- Two identical uprights inside the left wall of a chest carry four drawer slides. 3,000 a year.
- Datum: wall's inner face, chest floor, centre line of the upright (y to the rear).
- The slides' mounting face must lie 50 from the wall, exactly, to clear a corner post.
- Floor at z 0, top board at z 674.
- Slides at z 65, 253, 441 and 629, each with two screws 4 x 16 at y ±16.
- The wall takes screws of 4, 14 deep, at y 0, z 152, 342 and 532.
- Behind the front upright, three connectors in the wall must be turned with a screwdriver after it is fitted: y -14, z 34, 290 and 656.
- Worst load: 460 N down on one slide screw.
- Hidden, dry.

The 50 mm thickness is the dimension that matters, because it sets the slides' side space. MDF would have to be glued up to reach it. Pine comes thick enough in one piece, holds screws well and needs no finish here. It is sawn, then faced to 50 mm and bored in the same set-up.

A width of 60 mm leaves 14 mm of wood outside the slide screws. The length is 670 mm, 2 mm short of the boards at each end, so the batten never props them apart.

Screwing through 50 mm would take very long screws. Counterbores of 9 mm, 24 deep, bring the heads down, and ordinary 4 x 40 screws then reach 14 mm into the wall.

Three 10 mm holes let the screwdriver through to the connectors. Only the front batten uses them, but drilling both keeps it one piece.

The part in CadQuery (millimetres):

```python
"""Slide batten.

The origin is the batten's middle, 25 from the wall and 337 above the chest floor; x points away from the wall, y to the rear, z up.
The cabinet's z counts from the room's floor, 138 below the chest floor, and its y from 38 ahead of the front batten's centre line.
"""

import cadquery as cq

WIDTH, HEIGHT = 1280, 870
BOARD, THIN = 18, 15  # MDF of the body, and of door and drawers
POST = 66
TRAY = 40  # depth of the sunken top
LEG_H = 120
DRAWERS, GAP = 4, 2
SETBACK = 4  # of top, divider and slides behind the fronts
BATTEN_W, BATTEN_SCREW_Z = 60, (290, 480, 670)  # the battens bring the left slides out past the post
DRIVER_HOLE = 10  # through the batten to each cam of the post
SLIDE_INSET = 2  # keeps the slides clear of the post, and of the door however it is adjusted
X_OUT = WIDTH / 2
X_IN, X_POST = X_OUT - BOARD, X_OUT - POST
X_BATTEN = -X_POST + SLIDE_INSET  # the face that carries the slides
Y_FRONTS = -POST + THIN  # inner face of drawer fronts and shut door
Z_FLOOR, Z_UNDER = LEG_H + BOARD, HEIGHT - TRAY - BOARD
BODY_H = HEIGHT - LEG_H
BATTEN_T = X_IN + X_BATTEN
CAM_SET = 24
POST_CAM_Z = (172, 428, 794)
LONG_SCREW_D, LONG_SCREW_LENGTH, LONG_SCREW_CLEAR = 4, 40, 4.5
HEAVY_SCREW_LENGTH, HEAVY_SCREW_PILOT = 16, 2.5
TIP_ROOM = 1  # under screws, bolts, dowels and pins
X_SUNK, SUNK_D = X_IN - 26, 9  # floor and size of the counterbores in blocks and battens
STEEL = 1.2  # plates of slides and hinges
FRONT_H = (BODY_H - (DRAWERS - 1) * GAP) / DRAWERS
SLIDE_Y = SETBACK
BATTEN_Y, CHANNEL_PITCH = 85, 32  # from the slide's front end; two screws go into each batten
CHANNEL_HOLES = [BATTEN_Y + s * CHANNEL_PITCH / 2 for s in (-1, 1)]
SLIDE_Z = 83
BATTEN_AT = (X_BATTEN - BATTEN_T / 2, Y_FRONTS + SLIDE_Y + BATTEN_Y, (Z_FLOOR + Z_UNDER) / 2)
DRAWER_Z = [LEG_H + k * (FRONT_H + GAP) for k in range(DRAWERS)]

BATTEN_SCREWS = [(BATTEN_AT[1], z) for z in BATTEN_SCREW_Z]
CHANNEL_SCREWS = [(Y_FRONTS + SLIDE_Y + y, z + SLIDE_Z) for z in DRAWER_Z for y in CHANNEL_HOLES]


def plane_at(x):
    """Workplane facing +X at x, with the cabinet's y and z as its coordinates."""
    return cq.Workplane("YZ", origin=(x - BATTEN_AT[0], -BATTEN_AT[1], -BATTEN_AT[2]))


result = (
    cq.Workplane("XY")
    .box(BATTEN_T, BATTEN_W, Z_UNDER - Z_FLOOR - 2 * GAP)
    # counterbored and countersunk screws into the side
    .copyWorkplane(plane_at(X_BATTEN))
    .pushPoints(BATTEN_SCREWS)
    .hole(SUNK_D, X_BATTEN + X_SUNK)
    .copyWorkplane(plane_at(-X_SUNK))
    .pushPoints(BATTEN_SCREWS)
    .cskHole(LONG_SCREW_CLEAR, 2 * LONG_SCREW_D, 90, LONG_SCREW_LENGTH)
    # pilots for the slides' screws
    .copyWorkplane(plane_at(X_BATTEN + STEEL))
    .pushPoints(CHANNEL_SCREWS)
    .hole(HEAVY_SCREW_PILOT, HEAVY_SCREW_LENGTH + TIP_ROOM)
    # driver holes
    .copyWorkplane(plane_at(X_BATTEN))
    .pushPoints([(CAM_SET, z) for z in POST_CAM_Z])
    .hole(DRIVER_HOLE)
)
```
